Six times in every robot arm, 6,000 times a year, a small solenoid must be held over the brake pin that it lifts. The datum is the pin's axis where it leaves an aluminium plate, 7 mm thick there and 5 mm towards its rim, Z up and X away from the joint's centre: the solenoid has an M8 × 0.75 nose, 3 mm long, under a 13 mm body whose shoulder belongs at Z = 17.5 mm, and the pin's return spring, 9.6 mm across, pushes up with under 2 N at Z = 14.5 mm. Pin and striker ring, up to 11 mm across, move freely below that; the solenoid must stay within 0.15 mm of the pin's axis, pulls with about 4 N, and shares a window in a circuit board that spans X = −7 to 13 mm and Y = ±8.5 mm.

The forces are a few newtons; position is what counts. An upside-down L does it, with a leg beside the pin and an arm over it. That shape is the same along its whole width, so I saw it in 15 mm lengths from a 6061-T6 extrusion and only drill, ream, tap and mill it.

The arm is 3 mm thick, from Z = 14.5 to 17.5 mm: its underside seats the spring, its top the solenoid, and the M8 × 0.75 thread uses the full nose.

The leg runs from X = 6.3 to 12 mm, which clears the 11 mm ring by 0.8 mm. Two M2.5 × 20 screws go down through it. Their heads sit in corner steps 2 mm below the top, so 4.5 mm of thread reaches the plate instead of 2.5 mm.

Screws in 2.9 mm holes can't locate anything, so two 2 mm dowels between them do, in holes reamed 0.02 mm larger.

The part in build123d (millimetres):

```python
"""Brake bracket."""

import math
from build123d import *

CLEARANCE = {2.5: 2.9, 3: 3.4, 4: 4.5, 5: 5.5}
HEAD = {2.5: 4.5, 3: 5.5, 4: 7, 5: 8.5, 8: 13}  # ISO 4762
BRACKET_WIDTH, BRACKET_ARM, BRACKET_SEAT, BRACKET_TOP = 15, 14.5, 15.5, 17.5
BRACKET_X, BRACKET_SCREWS = (-6, 6.3, 12), [(9.2, -5), (9.2, 5)]  # from the pin
BRACKET_PIN, BRACKET_PINS, DOWEL_SLIP = (2, 6), [(9.2, -1.6), (9.2, 1.6)], 0.02  # dowels that hold the solenoid over the pin
SOLENOID_NOSE = 8


def contour(points):
    """Lines and arcs (start, end, centre) round corners (u, v), (u, v, radius) or (u, v, -chamfer)."""
    corners = []
    for before, here, after in zip(points[-1:] + points[:-1], points, points[1:] + points[:1]):
        p, size = complex(*here[:2]), here[2] if len(here) > 2 else 0
        a, b = ((q := complex(*other[:2]) - p) / abs(q) for other in (before, after))
        half = math.acos(max(-1, min(1, (a * b.conjugate()).real))) / 2
        back = size / math.tan(half) if size > 0 else -size
        corners.append((p + a * back, p + b * back, p + (a + b) / abs(a + b) * size / math.sin(half) if size > 0 else None))
    runs = [run for corner, following in zip(corners, corners[1:] + corners[:1]) for run in (corner, (corner[1], following[0], None))]
    return [tuple(None if q is None else (q.real, q.imag) for q in run) for run in runs if abs(run[0] - run[1]) > 1e-6]


def profile(points, plane=Plane.XZ):
    """The sketch inside a contour; on XZ it is the bracket's L, seen from the side."""
    with BuildSketch(plane) as sketch:
        with BuildLine():
            for start, end, centre in contour(points):
                if centre:
                    middle = (Vector(start) + Vector(end)) / 2 - Vector(centre)
                    ThreePointArc(start, Vector(centre) + middle.normalized() * math.dist(start, centre), end)
                else:
                    Line(start, end)
        make_face()
    return sketch.sketch


def reamed(d, depth):
    """A blind dowel hole, with its drill a little deeper, at each current location."""
    Hole(d / 2, depth)
    Hole(d / 2 - 0.1, depth + 0.5)


FLIP = Rot(180, 0, 0)


def bracket_section():
    nose, leg, back = BRACKET_X
    return [(leg, 0), (back, 0), (back, BRACKET_TOP), (nose, BRACKET_TOP), (nose, BRACKET_ARM), (leg, BRACKET_ARM)]


def bracket_seat(x, y):
    """Outline of the step in a corner of the bracket, on which the screw at that place bears."""
    r, side = HEAD[2.5] / 2 + 0.25, math.copysign(1, y)
    return [(x - r, y - side * r, r), (x + 2 * r, y - side * r), (x + 2 * r, y + side * 2 * r), (x - r, y + side * 2 * r)]


with BuildPart() as bracket:
    extrude(profile(bracket_section()), BRACKET_WIDTH / 2, both=True)
    Hole(SOLENOID_NOSE / 2)
    with Locations(BRACKET_SCREWS):
        Hole(CLEARANCE[2.5] / 2)
    for x, y in BRACKET_SCREWS:
        extrude(profile(bracket_seat(x, y), Plane.XY.offset(BRACKET_SEAT)), BRACKET_TOP, dir=(0, 0, 1), mode=Mode.SUBTRACT)
    with Locations([Pos(x, y) * FLIP for x, y in BRACKET_PINS]):
        reamed(BRACKET_PIN[0] + DOWEL_SLIP, BRACKET_PIN[1] / 2 + 0.5)

result = bracket.part
```
